The tip of a soft robotic index finger ends the cord that curls it and carries a touch sensor. It should have the size and form of a human fingertip. With the centre of its lower face as datum, −y toward the pad and z to the end, it is bonded on an oval flange, 19.2 × 17 mm, with a 5.2 mm hub, 1.6 high, and a 1.2 mm key at +y. Two 1.6 mm steel coils enter at (±4.7, −0.5) and are to be bonded in it. The 0.8 mm cord enters at (0, −5.3) and pulls with up to 71 N; it is tied to a metal barrel, 2.8 mm across and 4.2 long, which must be reachable from outside. The sensor is a film, 6 × 7 × 0.4 mm, that feels the pad, and its 0.5 mm lead leaves through the hub's centre. Water gets on it. Yearly need: 100.

The pad should feel soft, yet the cord's end needs a firm seat, so the tip is solid elastomer resin of 95 Shore A. It is 22.2 mm high, and its coil sockets are 10 mm deep.

The barrel lies across a recess, 4.6 × 3 mm, that opens on the pad side 17.3 mm up, with extra room in the middle for the knot. A 1.4 mm channel leads the cord there. Even when the barrel has bedded in, 71 N on about 2 × 2.8 mm² is 13 MPa, so this seat must be tested. A 2.8 mm hole from the recess to the end lets water out.

The sensor slides up from the bonded face into a slot under the pad. About 0.7 mm of wall parts the slot from the cord's channel, and a groove in the base takes the lead round the cord to the hub. The slot is 0.3 mm thicker than the film, and water can reach it by the lead's way through the hub. So with the sensor in place it is potted full with soft polyurethane, which passes the pad's pressure on and keeps water off.

Printing makes these crossing ways in one piece. The tip stands upright, so supports mark only the face that is bonded.

The model, in CadQuery:

```python
"""Index tip."""

import math
import cadquery as cq

RIB = 1.2
TIP_ROWS = 20
LEFT, RIGHT, FRONT, BACK, FULL, BORE, CORD = 9.6, 9.6, 8.5, 8.5, 2.1, 5.5, 5.3
TIP = [(7.5, 9.4, 9.3, 8.8, 8), (12, 8.4, 8.5, 8.2, 7.4), (16, 7.2, 7.2, 6.8, 6.4), (19.3, 5.4, 5.2, 4.8, 4.9), (21.3, 3.9, 3.8, 3.3, 3.5), (22.2, 2.5, 2.5, 2.3, 2.3)]
RECESS_Z = 17.3
SPINE_HOLE_D = 1.8
SPINE_GAUGE = 9.4
SPINE_SHIFT = 0.5
SPINE_IN_TIP = 10
SPINE_LEAD_IN = 0.3
CHANNEL_D = 1.4
HUB_PLAY = 0.15
HUB_H = 1
HUB_TAPER = 0.4
KEY_W, KEY_OUT = 1.2, 1.3
RECESS_W, RECESS_H, KNOT_W, KNOT_H, END_HOLE_D = 4.6, 3, 2.2, 4.4, 2.8
ANCHOR_D = 2.8
ANCHOR_OUT = 1.2
SENSOR_W, SENSOR_L, SENSOR_T, SENSOR_Z, SENSOR_TILT, SENSOR_WALL = 6, 7, 0.4, 5, 5, 0.7
LEAD_GROOVE_X = 2.4
LEAD_GROOVE_Y = -2.4
LEAD_GROOVE_W = 1


def oval(left, right, front, back, full, count=20):
    """Points round a full oval, each quarter with half axes of its own."""
    points = []
    for k in range(count):
        c, s = math.cos(math.radians(97 + 360 * k / count)), math.sin(math.radians(97 + 360 * k / count))
        reach = (abs(c) ** full + abs(s) ** full) ** (-1 / full)
        points.append(cq.Vector((right if c > 0 else left) * reach * c, (back if s > 0 else front) * reach * s, 0))
    return points


def closed(points):
    return cq.Wire.assembleEdges([cq.Edge.makeSpline(points, periodic=True, parameters=list(range(len(points) + 1)))])


def even(rows, count):
    """Rows at even steps, on curves that pass through the given ones and never overshoot them."""
    steps = [math.hypot(b[0] - a[0], max(abs(v - u) for u, v in zip(a[1:5], b[1:5]))) for a, b in zip(rows, rows[1:])]
    rates = [[(v - u) / h for u, v in zip(a, b)] for a, b, h in zip(rows, rows[1:], steps)]
    slopes = [rates[0], *([2 * p * q / (p + q) if p * q > 0 else 0 for p, q in zip(a, b)] for a, b in zip(rates, rates[1:])), rates[-1]]
    out = []
    for i in range(count):
        run, k = i * sum(steps) / (count - 1), 0
        while k < len(steps) - 1 and run > steps[k]:
            run, k = run - steps[k], k + 1
        t, h = run / steps[k], steps[k]
        out.append([(1 + 2 * t) * (1 - t) ** 2 * a + t * (1 - t) ** 2 * h * p + t * t * (3 - 2 * t) * b + t * t * (t - 1) * h * q
                    for a, b, p, q in zip(rows[k], rows[k + 1], slopes[k], slopes[k + 1])])
    return out


def rod(start, end, d, past=0.0):
    """A round bar that runs past both its ends."""
    run = cq.Vector(*end) - cq.Vector(*start)
    return cq.Solid.makeCylinder(d / 2, run.Length + 2 * past, cq.Vector(*start) - run.normalized() * past, run)


def spine_sockets(depth):
    """The sockets in which the coils are bonded, from z = 0 to depth, each with its lead-in."""
    holes = []
    for side in (-1, 1):
        x, y = side * SPINE_GAUGE / 2, -SPINE_SHIFT
        holes.append(rod((x, y, -SPINE_LEAD_IN), (x, y, depth), SPINE_HOLE_D))
        holes.append(cq.Solid.makeCone(SPINE_HOLE_D / 2 + 2 * SPINE_LEAD_IN, SPINE_HOLE_D / 2 - SPINE_LEAD_IN, 3 * SPINE_LEAD_IN,
                                       cq.Vector(x, y, -SPINE_LEAD_IN), cq.Vector(0, 0, 1)))
    return holes


def hub(play=0.0):
    """The tapered hub on which the tip is centred, with a key at the back; with play, the room for it"""
    radius, height = BORE / 2 - HUB_PLAY + play, RIB / 2 + HUB_H + play
    key = (
        cq.Workplane("XY", origin=(0, 0, -0.1))
        .box(KEY_W + 2 * play, radius + KEY_OUT, RIB - 0.1 + play, centered=(True, False, False))
    )
    return (
        cq.Workplane("XZ")
        .polyline([(0, -0.2), (radius, -0.2), (radius, RIB / 2), (radius - HUB_TAPER, height), (0, height)])
        .close()
        .revolve(360, (0, 0, 0), (0, 1, 0))
        .union(key)
    )


def recess(depth):
    """The pocket for a tendon's anchor, with room for the knot in its middle; it runs from its floor toward the front."""
    outline = (
        cq.Sketch()
        .rect(RECESS_W, RECESS_H)
        .vertices()
        .fillet(0.5)
        .reset()
        .ellipse(KNOT_W / 2, KNOT_H / 2)
        .clean()
    )
    return cq.Workplane("XZ", origin=(0, ANCHOR_D / 2 - ANCHOR_OUT, RECESS_Z)).placeSketch(outline).extrude(depth)


def sensor_slot():
    """The force sensor's slot. A wall parts it from the tendon's channel."""
    return (
        cq.Workplane("XY")
        .box(SENSOR_W + 0.5, SENSOR_T + 0.3, 20, centered=(True, False, False))
        .translate((0, -SENSOR_T - 0.3, SENSOR_Z + SENSOR_L + 0.3 - 20))
        .rotate((0, 0, 0), (1, 0, 0), -SENSOR_TILT)
        .translate((0, -CORD - CHANNEL_D / 2 - SENSOR_WALL, 0))
    )


def lead_groove():
    """The groove in the tip's base that takes the sensor's lead round the tendon to the hub."""
    mouth = -CORD - CHANNEL_D / 2 - SENSOR_WALL - SENSOR_T / 2
    corners = [(LEAD_GROOVE_X, mouth), (LEAD_GROOVE_X, LEAD_GROOVE_Y), (0, 0)]
    groove = cq.Workplane("XY")
    for (ax, ay), (bx, by) in zip(corners, corners[1:]):
        groove = groove.union(
            cq.Workplane("XY")
            .center((ax + bx) / 2, (ay + by) / 2)
            .slot2D(math.hypot(bx - ax, by - ay) + LEAD_GROOVE_W, LEAD_GROOVE_W, math.degrees(math.atan2(by - ay, bx - ax)))
            .extrude(SENSOR_Z)
        )
    return groove


rows = even([(0, LEFT, RIGHT, FRONT, BACK), *TIP], TIP_ROWS)
part = cq.Workplane(obj=cq.Solid.makeLoft([
    closed(oval((left + right) / 2, (left + right) / 2, front, back, FULL)).moved(cq.Location(cq.Vector((right - left) / 2, 0, height)))
    for height, left, right, front, back in rows
]))

part = part.cut(cq.Workplane("XY", origin=(0, 0, RECESS_Z)).circle(END_HOLE_D / 2).extrude(10))
part = part.cut(hub(HUB_PLAY))
for hole in spine_sockets(SPINE_IN_TIP):
    part = part.cut(cq.Workplane(obj=hole))
part = part.cut(recess(12))

anchor = (0, -ANCHOR_OUT, RECESS_Z + (ANCHOR_D - RECESS_H) / 2)
part = part.cut(cq.Workplane(obj=rod((0, -CORD, 0), anchor, CHANNEL_D, 1)))

# the sensor's slot and the groove for its lead
part = part.cut(sensor_slot()).cut(lead_groove())

result = part
```
